A tension spring inside a hollow press ram pulls the ram back up. This part ties the spring's lower end to the ram.

Heights are from the flat floor of the ram's bore:
- Bore 36 mm across.
- Spring: 4 mm wire, 35 mm outside, close-wound. The pull is 190 N at rest and 460 N at full stroke, many thousand times.
- The spring's free coils must start no more than 15 mm above the floor.
- A long M8 bolt comes up through the middle of the floor. It catches this part about 60 mm up and draws it down until it seats.
- The spring is joined to it on the bench, before either goes into the ram.
- It runs in oil. One per press, 1,500 a year.

A hook on the spring would bend at about 16 × 460 × 31 / (π × 4³) = 1,130 MPa, far above the stress in the coils. So the spring keeps plain ends, and its last coils are screwed onto a threaded plug.

The plug is 30 mm across, and the spring is 27 mm inside, so the wire sits in the thread. The pitch is 4.5 mm against the wire's 4 mm, which spreads the coils and makes them grip. A length of 12.5 mm holds about 2.75 coils.

The M8 thread goes right through, because the long bolt must travel on while it draws the plug down. Two 4 mm holes take a pin spanner for winding it into the spring. It is turned from C45 bar; in oil it needs no coating.

The model, in CadQuery:

```python
"""Ram anchor."""

import cadquery as cq

ANCHOR_THREAD = 30
ANCHOR_L = 12.5
ANCHOR_PIN_D = 4
ANCHOR_PIN_R = 7.5

bore = 8

result = (
    cq.Workplane("XY")
    .circle(ANCHOR_THREAD / 2)
    .circle(bore / 2)
    .extrude(ANCHOR_L)
    .pushPoints([(ANCHOR_PIN_R, 0), (-ANCHOR_PIN_R, 0)])
    .circle(ANCHOR_PIN_D / 2)
    .cutThruAll()
)
```
